- Keeps hands and dropped tools off a logic board under the hood of a battery-driven lifter.
- Datum: deck surface, under the board's centre; x along the board's long side; mm.
- Board: 140 × 100 × 1.6, on posts 10 high.
- Plugs and cables leave over both long sides and must stay reachable.
- At least 30 must stay free above the board for its components.
- Deck: 2.66 steel sheet, ending at x = 108, with M6 clinch nuts under it at x = ±97, y = 0. Other switchgear starts at x = −113.
- Hood: about 170 above the deck.
- Load: a hand leaning on it with 300 N.
- Removable for service; damp air; 60 a year.

The plugs need both long sides open, so the guard is a bridge over the board's length and not a box. It is one strip of 2.66 mm DC01, laser-cut and bent four times, with a foot at each end.

Inside it is 152 mm long and 48 mm high. That leaves 6 mm at each end of the board and 36.4 mm above it. The strip is 100 mm wide, as wide as the board, so nothing falling straight down reaches the components.

With 300 N on the middle, the top bends as a 152 mm beam: 11.4 N·m over 118 mm³ is 97 MPa, and it sags about 0.7 mm. The components stay untouched.

The feet end at x = ±108, level with the deck's edge. Each has one 7.5 mm hole, 97 mm from the middle, for an M6 screw, so two screws uncover the board. Zinc plating protects the cut edges too.

The model, in FreeCAD:

```python
"""Board guard."""

import math
import FreeCAD as App
import Part
from FreeCAD import Vector

SHEET = 2.66
SHEET_BEND = 3
BOARD = (140, 100, 1.6)
GUARD_SCREWS = [(-97, 0), (97, 0)]


def polar(radius, angle, about=(0, 0)):
    return about[0] + radius * math.cos(math.radians(angle)), about[1] + radius * math.sin(math.radians(angle))


def heading(a, b):
    return math.degrees(math.atan2(b[1] - a[1], b[0] - a[0]))


def outline(*corners):
    """A polygon; a third number rounds that corner."""
    points = [Vector(c[0], 0, c[1]) for c in corners]
    starts, ends, arcs = [], [], []
    for i, corner in enumerate(corners):
        point = points[i]
        if len(corner) == 3:
            radius = corner[2]
            back = (points[i - 1] - point).normalize()
            ahead = (points[(i + 1) % len(points)] - point).normalize()
            angle = back.getAngle(ahead) / 2
            setback = radius / math.tan(angle)
            start, end = point + back * setback, point + ahead * setback
            middle = point + (back + ahead).normalize() * (radius / math.sin(angle) - radius)
            arcs.append(Part.Arc(start, middle, end).toShape())
        else:
            start = end = point
            arcs.append(None)
        starts.append(start)
        ends.append(end)
    edges = []
    for i, arc in enumerate(arcs):
        edges.append(Part.LineSegment(ends[i - 1], starts[i]).toShape())
        if arc is not None:
            edges.append(arc)
    return Part.Face(Part.Wire(edges))


def folded(thickness, radius, *path):
    """The section of a bent sheet: one face follows the path, and the metal lies on its left."""
    angles = [heading(a, b) for a, b in zip(path, path[1:])]
    near, far = [path[0]], [polar(thickness, angles[0] + 90, path[0])]
    for corner, before, after in zip(path[1:], angles, angles[1:]):
        turn = (after - before + 180) % 360 - 180
        near.append((*corner, radius + thickness * (turn > 0)))
        far.append((*polar(thickness / math.cos(math.radians(turn / 2)), before + turn / 2 + 90, corner), radius + thickness * (turn < 0)))
    return outline(*near, path[-1], polar(thickness, angles[-1] + 90, path[-1]), *far[::-1])


half = BOARD[0] / 2 + 6
height = 48
screw = GUARD_SCREWS[1][0]
width = BOARD[1]

section = folded(SHEET, SHEET_BEND, (-screw - 11, 0), (-half, 0), (-half, height), (half, height), (half, 0), (screw + 11, 0))
strap = section.translated(Vector(0, -width / 2, 0)).extrude(Vector(0, width, 0))
for x in (-screw, screw):
    strap = strap.cut(Part.makeCylinder(7.5 / 2, SHEET + 2, Vector(x, 0, -1)))

result = strap
Part.show(result)
```
